- Turning axle that carries a robot's undriven track wheel, with a second shaft running through it.
- Datum: the robot's middle plane; distances outward along the axis, mm.
- Two ball bearings, 40 × 62 × 12, at 159–171 and 203–215. The inner one needs a stop on its inboard side.
- Seal sleeve, bore 40, at 215–232.
- Wheel hub, bore 40, at 232–284, with two keyways for 8 × 7 keys, 180° apart.
- Inner shaft of 25, in two flanged bushes 28 outside and 21.5 long. Their 1.5 thick flanges end at 151.5 and 293.5. An O-ring of 1.8 cord lies behind the outer bush.
- Landing load 3 kN at 272.5; up to 163 rpm.
- Mud, water and frost.
- 120 a year.

The inner shaft fixes a hollow axle, and the bearings fix 40 mm outside. I bore it 26 mm through, opened to 28 for 22.4 mm at each end for bush and O-ring. The landing bends it most at the outer bearing: 3,000 × 63.5 / 5,160 mm³ = 37 MPa. Aluminium 7075-T6 carries that easily and weighs a third of steel.

The axle is turned, 139 mm long. Up to 232 mm it measures 40.02 mm, because aluminium shrinks more than the bearing rings in frost and would otherwise come loose. Beyond that it is 40.00, so the wheel slides on.

Circlip grooves at 159 and 284 mm hold the inner bearing and the wheel. Two milled key seats, 32 mm long and 4 deep, leave 3 mm of wall, and 2 mm where they pass over the bush's bore.

The model, in CadQuery:

```python
"""Idler axle."""

import cadquery as cq

EDGE = 0.5  # lead-in chamfer
SEAT = 0.02
KEYS = {2: (2, 1.2), 3: (3, 1.8), 6: (6, 3.5), 8: (7, 4), 10: (8, 5)}  # DIN 6885: width: height, depth in the shaft
CLIPS = {20: (19, 1.2, 2.6), 25: (23.9, 1.2, 3), 35: (33, 1.5, 3.9), 40: (37.5, 1.75, 4.4)}  # DIN 471: shaft: groove, thickness, width
FLIPPER_W, FLIPPER_Y = 58, 321
HULL_Y = 165
SIDE_T = 6
INNER_Y = HULL_Y - SIDE_T
AXLE_D, AXLE_BORE, AXLE_COLLAR_END, AXLE_END, WHEEL_CLIP_Y = 40, 26, 232, FLIPPER_Y - FLIPPER_W / 2, 284
IDLER_START = 153
BUSH_OD = 28
BUSH_L = 21.5
BUSH_FLANGE_T = 1.5
CROSS_RING_ROOM = 2.4
WHEEL_KEY = (8, 32)
WHEEL_KEY_Y = 258
WHEEL_KEY_ANGLES = (0, 180)


def key_seat(shaft, key, z, angle=0):
    width, length = key
    height, depth = KEYS[width]
    plane = cq.Plane(origin=(shaft / 2 - depth, 0, z), xDir=(0, 0, 1), normal=(1, 0, 0))
    return cq.Workplane(plane).slot2D(length, width).extrude(height).rotate((0, 0, 0), (0, 0, 1), angle)


def clip_groove(shaft, z, way):
    """The groove for a circlip that bears at z and lies on that side of it."""
    groove, thickness, _ = CLIPS[shaft]
    return (
        cq.Workplane("XY", origin=(0, 0, z))
        .circle((shaft + 1) / 2)
        .circle(groove / 2)
        .extrude(way * (thickness + 0.1))
    )


BUSH_SEAT_L = BUSH_L - BUSH_FLANGE_T + CROSS_RING_ROOM


def hollow_axle(start):
    sleeve = BUSH_SEAT_L
    collar_r, axle_r = (AXLE_D + SEAT) / 2, AXLE_D / 2
    bush_r, bore_r = BUSH_OD / 2, AXLE_BORE / 2
    axle = (
        cq.Workplane("XZ")
        .polyline([
            (bush_r, start + EDGE),
            (bush_r + EDGE, start),
            (collar_r - 1, start),
            (collar_r, start + 1),
            (collar_r, AXLE_COLLAR_END),
            (axle_r, AXLE_COLLAR_END),
            (axle_r, AXLE_END - 1),
            (axle_r - 1, AXLE_END),
            (bush_r + EDGE, AXLE_END),
            (bush_r, AXLE_END - EDGE),
            (bush_r, AXLE_END - sleeve),
            (bore_r, AXLE_END - sleeve),
            (bore_r, start + sleeve),
            (bush_r, start + sleeve),
        ])
        .close()
        .revolve(360, (0, 0, 0), (0, 1, 0))
        .cut(clip_groove(AXLE_D, INNER_Y, -1))
        .cut(clip_groove(AXLE_D, WHEEL_CLIP_Y, 1))
    )
    for angle in WHEEL_KEY_ANGLES:
        axle = axle.cut(key_seat(AXLE_D, WHEEL_KEY, WHEEL_KEY_Y, angle))
    return axle


result = hollow_axle(IDLER_START)
```
